A small motor drives each side brush of a robot vacuum cleaner through two pairs of spur gears. Yours is the first gear, on the motor's shaft.

From the motor's front face, the shaft stands out 8 mm. It is 2 mm thick, with a knurl of 2.1 over the ridges, and a boss round its foot is 1.2 high. The mating gear is PA6 with 64 teeth of module 0.5 and a profile shift of −0.2. Its axis is 18.5 mm away, and its teeth lie between 2.6 and 5.1 mm from the face. The motor's face lies on the housing's lid, which is 1.6 thick and has a 6.1 hole for the boss. The housing's floor is 11.9 from the face.

The motor runs at about 4,200 rpm. The torque here peaks at 1.6 N mm in use, and at 3.7 for up to a second when the brush jams. The gears are greased once. Quantity: 60,000 a year.

At 18.5 mm and module 0.5 the pair has 74 teeth, so this gear has 10. So few teeth are undercut at the root. A shift of +0.2 thickens them, and it cancels the mate's −0.2, so the centre distance stays as it is.

A jam puts only 3.7/2.5 = 1.5 N on a tooth, so strength doesn't call for metal. Acetal is quieter at 4,200 rpm and runs well against PA6.

The real risk is the hub, because just 1 mm of plastic remains between the tooth roots and the bore. The bore is 1.95 mm, so the plain shaft fits tightly and the knurl bites in without a larger squeeze.

The pinion is 4.6 mm long, from 2.0 to 6.6 mm off the motor's face. That clears the boss by 0.8 and the lid by 0.4, overlaps the mate at both ends, and gives the press fit its length.

CAD program (OpenSCAD, mm):

```openscad
// Brush pinion. The motor's front face lies at z = 29.6, and its shaft points down.

$fn = 96;
eps = 0.01;

BRUSH_M = 0.5;
BRUSH_PINION_TEETH = 10;

function polar(r, angle) = r * [cos(angle), sin(angle)];

function turned(p, angle) = [p.x * cos(angle) - p.y * sin(angle), p.x * sin(angle) + p.y * cos(angle)];

// The centre of the circle through three points.
function centre(a, b, c) =
    let (u = b - a, v = c - a)
    a + [v.y * (u * u) - u.y * (v * v), u.x * (v * v) - v.x * (u * u)] / (2 * (u.x * v.y - u.y * v.x));

// Points on the arc from a through b to c, which lies above its centre.
function arc(a, b, c, steps = 12) =
    let (
        m = centre(a, b, c),
        r = norm(a - m),
        from = atan2(a.y - m.y, a.x - m.x),
        to = atan2(c.y - m.y, c.x - m.x)
    )
    [for (i = [0:steps]) m + polar(r, from + (to - from) * i / steps)];

// Half the angle that a tooth spans at radius r.
function half(r, base, pressure, module_, count, shift, thinned) =
    let (roll = acos(base / max(r, base)))
    (90 + (2 * shift * tan(pressure) - thinned / module_) * 180 / PI) / count
        + (tan(pressure) - tan(roll)) * 180 / PI - pressure + roll;

// A 20 degree involute gear with a tooth on +x.
module teeth(module_, count, shift = 0, thinned = 0.06) {
    pressure = 20;
    pitch = module_ * count / 2;
    base = pitch * cos(pressure);
    root = pitch - module_ * (1.25 - shift);
    tip = pitch + module_ * (shift + (count > 12 ? 1 : 0.85));
    start = max(base, root);

    corners = [for (r = [root, start, (start + tip) / 2, tip])
        polar(r, half(r, base, pressure, module_, count, shift, thinned))];
    flank = concat(
        root < base - 0.02 ? [corners[0]] : [],
        arc(corners[1], corners[2], corners[3])
    );
    last = len(flank) - 1;
    tooth = concat(
        [for (p = flank) [p.x, -p.y]],
        [for (i = [last:-1:0]) flank[i]]
    );

    polygon([for (k = [0:count - 1]) for (p = tooth) turned(p, 360 * k / count)]);
}

// Extrudes the sketch straight, for what is thin or must fit.
module plate(z0, z1) {
    translate([0, 0, z0])
        linear_extrude(height = z1 - z0)
            children();
}

difference() {
    plate(23, 27.6) teeth(BRUSH_M, BRUSH_PINION_TEETH, 0.2, 0.03);
    plate(23 - eps, 27.6 + eps) circle(d = 1.95);  // bites on the knurl of the motor's shaft
}
```
